- Carries one end of a clamp's shaft in the body's side plates, and takes the shaft's end thrust.
- Datum: shaft axis, and z = 0 at the face on which the thrust needles run; z points outward.
- Side plates: a 37 mm bore from z = 4.5 to 19.5 mm, through two plates that this piece must also line up.
- Needle bearing: 32 mm outside, 18 mm long, outer end at z = 19.5.
- Thrust needles: 25 x 42 x 2 mm, with no washer of their own.
- Shaft: 24.99 mm. A sliding part passes 22 mm from the axis, and a swinging link 21.8 mm, both level with the flange.
- Radial load up to 10 kN, nearly at rest.
- The bearings at the two ends stand only 0.03 mm of offset in all.
- Quantity: 2,000 a year.

Thrust needles without a washer need a hard, ground track, so the flange itself is the race. That settles the material: 16MnCr5, turned from tube, case-hardened to 60 HRC and ground on race, seat and bore.

The flange is 42 mm across, as wide as the needles, and clears the sliding part by 1 mm and the link by 0.8 mm. It is 4.5 mm thick and seats against the inner plate. The body is 37.025 mm, a light press through both plates, which lines them up without closing the bearing's seat much. That seat is ground to 31.985 mm and leaves a wall of 2.5 mm. Bore and outside are ground in one holding, to a 0.01 mm zone, because any offset here uses up the bearings' allowance.

A 1.5 mm lip with a 26 mm hole stops the bearing at its inner end. An undercut beside the flange lets the grinding wheel run out.

The model, in CadQuery:

```python
"""Cartridge. Flanged bush for the needle bearing; its flange is the thrust bearing's race."""

import cadquery as cq

EDGE = 0.4  # broken edges
LEAD = 0.5  # lead-in of bores, spigots and shaft ends
SEAT_PRESS = 0.025
OUTER_T, GUIDE_T, CORE_T = 8, 8, 10
INSIDE = CORE_T + GUIDE_T  # middle plane to the inner face of an outer plate
HALF = INSIDE + OUTER_T  # middle plane to a mounting pad
RELIEF = 1
CENTRE_T = 7
HUB_R = 21
NEEDLE_D, NEEDLE_L, THRUST_T = 32, 18, 2  # HK2518-RS, static rating 24 kN, and AXK2542
NEEDLE_SEAT = NEEDLE_D - 0.015  # N6 as ground; the light press in the plates closes it by 0.02 at most
SEAT_D, LIP_D = 37, 26
RACE_Z = CENTRE_T / 2 + THRUST_T
FLANGE_T, CARTRIDGE_L = CORE_T - RACE_Z, HALF - RELIEF - RACE_Z
LIP_T = CARTRIDGE_L - NEEDLE_L
UNDERCUT_W, UNDERCUT, UNDERCUT_R = 2.5, 0.3, 0.6  # DIN 509 E

r, bore = (SEAT_D + SEAT_PRESS) / 2, NEEDLE_SEAT / 2
neck = SEAT_D / 2 - UNDERCUT

result = (
    cq.Workplane("XZ")
    .moveTo(LIP_D / 2, 0)
    .lineTo(HUB_R - EDGE, 0)
    .lineTo(HUB_R, EDGE)
    .lineTo(HUB_R, FLANGE_T)
    .lineTo(neck + UNDERCUT_R, FLANGE_T)
    .tangentArcPoint((-UNDERCUT_R, UNDERCUT_R), relative=True)
    .lineTo(neck, FLANGE_T + UNDERCUT_W / 2)
    .lineTo(r, FLANGE_T + UNDERCUT_W)
    .lineTo(r, CARTRIDGE_L - 2 * LEAD)
    .lineTo(r - LEAD, CARTRIDGE_L)
    .lineTo(bore + EDGE, CARTRIDGE_L)
    .lineTo(bore, CARTRIDGE_L - 2 * EDGE)
    .lineTo(bore, LIP_T + UNDERCUT_R)
    .tangentArcPoint((-UNDERCUT_R, -UNDERCUT_R), relative=True)
    .lineTo(LIP_D / 2, LIP_T)
    .close()
    .revolve(360, (0, 0, 0), (0, 1, 0))
)
```
